We need the duct piece between a sweeper's pick-up chute and its suction hose, 50 a year.

Datum is the centre of the chute's top; x to the left, y to the rear, z up. The chute is 127 in x and 145 in y outside. Its rear wall has M6 threads at x = ±45, z = -13. The hose fits a 150 spigot at least 50 long, vertical, centred at x = 43.5, y = -162.5, with its top at z = 235.

A beam lies in front: its rear face is at y = -129.5 and its top at z = 40. A 10 mm lifting plate stands from x = 71.25. Its front edge slopes from y = 57, z = 56 to y = -14, z = 145, then rises. That is its place at work on a level road: on bumps it shifts about 30 up or down against the chute, and when the head is raised its lower corner comes about 38 forward. On the other side a water tank's flat side stands at x = -68.5, from y = -189 to y = -40 and up to z = 148.

Air passes at about 31 m/s and up to 2.4 kPa suction, with grit, leaves and cans up to 66.

A rectangle has to become a circle while stepping 162 forward over a beam and 43 sideways past a plate. Folding and welding that would take many panels. At 50 a year I print it in PA12, in one piece.

A 26 deep sleeve drops over the chute. It has 0.4 of play at three sides and lies flat on the rear wall, where two 6.6 holes take the screws.

The way up has two stages. To z = 79 it leans forward only, so it stays nearly 5 clear of the lifting plate, 2 clear of the tank and about 14 behind the beam at its top. Above that it also moves sideways, ahead of the plate's sloping edge, and rounds off toward the hose.

Walls are 4 measured level, which leaves nearly 3 square to the leaning faces, and 2.6 at the upper stage's rear right corner, which leans most. The spigot is 150 outside and 144 inside, on a small shoulder at z = 179 that stops the hose. Square to the lean about 105 remains open, so cans pass.

CAD program (build123d, mm):

```python
"""Funnel. Sleeved on the chute, it leads over the beam to the 150 hose spigot; the origin is on the chute's top."""

from build123d import *

FUNNEL, FUNNEL_TOP, FUNNEL_WALL = (-338, -498), 495, 2.5
CHUTE_X = (-445, -318)
CHUTE_Y = (-408, -263)
CHUTE_TOP = 260
SPIGOT_D = 150
SPIGOT_L = 50
CLEAR = {3: 3.4, 4: 4.5, 5: 5.5, 6: 6.6, 8: 9, 10: 11, 12: 13.5}
BASE, TOP = (Align.CENTER, Align.CENTER, Align.MIN), (Align.CENTER, Align.CENTER, Align.MAX)
UP = (0, 0, 1)
BACK = (0, 1, 0)
SIDES = (1, -1)


def at(point, z=UP, x=None):
    """A place with its z axis along z."""
    return Plane(point, x_dir=x or ((0, 1, 0) if abs(Vector(z).normalized().X) > 0.9 else (1, 0, 0)), z_dir=z).location


def bore(d, depth, places):
    """Holes that run from each place along its -z."""
    with Locations(*places):
        Cylinder(d / 2, depth, align=TOP, mode=Mode.SUBTRACT)


def block(x0, x1, y0, y1, z0, z1, mode=Mode.ADD):
    with Locations(((x0 + x1) / 2, (y0 + y1) / 2, (z0 + z1) / 2)):
        Box(abs(x1 - x0), abs(y1 - y0), abs(z1 - z0), mode=mode)


CHUTE_MID, CHUTE_SIZE, FUNNEL_SLEEVE = (sum(CHUTE_X) / 2, sum(CHUTE_Y) / 2), (CHUTE_X[1] - CHUTE_X[0], CHUTE_Y[1] - CHUTE_Y[0]), 26
FUNNEL_SCREWS = [at((CHUTE_MID[0] + side * 45, CHUTE_Y[1], CHUTE_TOP - FUNNEL_SLEEVE / 2), BACK) for side in SIDES]

w, l = CHUTE_SIZE
top, high, collar = (FUNNEL[0] - CHUTE_MID[0], FUNNEL[1] - CHUTE_MID[1]), FUNNEL_TOP - CHUTE_TOP, SPIGOT_D + 5
neck = high - SPIGOT_L - 10
knee = 0.45 * neck  # so high it passes beside the lift arm
with BuildPart() as funnel:
    with BuildSketch():
        RectangleRounded(w + 6, l + 6, 3)
    extrude(amount=-FUNNEL_SLEEVE)
    for wall, mode in ((FUNNEL_WALL + 1.5, Mode.ADD), (0, Mode.SUBTRACT)):
        with BuildSketch():
            RectangleRounded(w - 2 + 2 * wall, l - 2 + 2 * wall, 3)
        with BuildSketch(Plane.XY.offset(knee)):
            with Locations((0, top[1] * knee / neck)):
                RectangleRounded(w - 2 + 2 * wall, l + 8 + 2 * wall, 20 + wall)
        with BuildSketch(Plane.XY.offset(neck)):
            with Locations(top):
                RectangleRounded(collar - 8 + 2 * wall, collar - 8 + 2 * wall, SPIGOT_D / 2 - 6 + wall)
        loft(ruled=True, mode=mode)
    with BuildSketch(Plane.XY.offset(neck)):
        with Locations(top):
            RectangleRounded(collar, collar, SPIGOT_D / 2 - 2)
    extrude(amount=4)
    with Locations((*top, neck)):
        Cylinder(SPIGOT_D / 2, high - neck, align=BASE)
        Cylinder(SPIGOT_D / 2 - 3, high - neck, align=BASE, mode=Mode.SUBTRACT)
    block(-w / 2 - 0.4, w / 2 + 0.4, -l / 2 - 0.4, l / 2, -FUNNEL_SLEEVE, 0, Mode.SUBTRACT)
    bore(CLEAR[6], 3, [Pos(-CHUTE_MID[0], -CHUTE_MID[1], -CHUTE_TOP) * p * Pos(0, 0, 3) for p in FUNNEL_SCREWS])

result = funnel.part
```
